Students calibrate a robot's tool by bringing its tip to one fixed point from several directions. Design the piece that provides this point. It stands on an 8 mm table plate and is held through a single 6.6 mm hole from below; the hole's axis is the datum. A circle of 100 mm diameter is free around it. The point should stand 40 to 50 mm above the plate and be open to a tool that leans well over. A clumsy move may push the tip sideways with 100 N, and the piece must not tip or work loose. It is used indoors, and 50 are made a year.

The point has to lie on the hole's axis, so a turned piece suits: tip, base and thread share one centre line. I turn it from aluminium bar in two chuckings and paint it.

The upper part is a cone 28 mm across at its foot and 30 mm high. It ends in a flat 2 mm across, 44 mm above the table. A sharper tip would bend at the first touch and prick fingers. Its sides lean 23° from upright, so a tilted tool can still reach the end.

Below it is a disc 68 mm across and 14 mm high. With 100 N at the tip, the piece tries to tip over the disc's edge, 33 mm from the axis. That asks 100 × 44 / 33 = 133 N of the screw, which is little for an M6. A base as narrow as the cone would more than double it.

The M6 thread is 10 mm deep. A 16 mm screw through the plate enters it by 8 mm.

The model, in FreeCAD:

```python
"""Calibration cone."""

import FreeCAD as App
import Part
from FreeCAD import Vector

PITCH = {6: 1}


def half_section(points):
    """The face that is revolved about z, from (radius, z) corners."""
    corners = [Vector(r, 0, z) for r, z in points]
    return Part.Face(Part.makePolygon(corners + corners[:1]))


def tapped(screw, depth):
    """The cutters of a blind tapped hole that runs up from the origin."""
    air = 0.3
    pitch = PITCH[screw]
    drill = screw - pitch
    drilled_depth = depth + 2.5 * pitch
    point = 0.3 * drill
    return [
        Part.makeCylinder(screw / 2, depth + air, Vector(0, 0, -air)),
        Part.makeCylinder(drill / 2, drilled_depth),
        Part.makeCone(drill / 2, 0, point, Vector(0, 0, drilled_depth)),
    ]


POST_HOLES = tapped(6, 10)


def cone_profile():
    # the rim has a 1 mm chamfer below and a 2 mm chamfer above
    return [(0, 0), (34 - 1, 0), (34, 1), (34, 14 - 2), (34 - 2, 14), (14, 14), (1, 44), (0, 44)]


cone = half_section(cone_profile()).revolve(Vector(0, 0, 0), Vector(0, 0, 1), 360)
cone = cone.cut(POST_HOLES)

result = cone
Part.show(result)
```
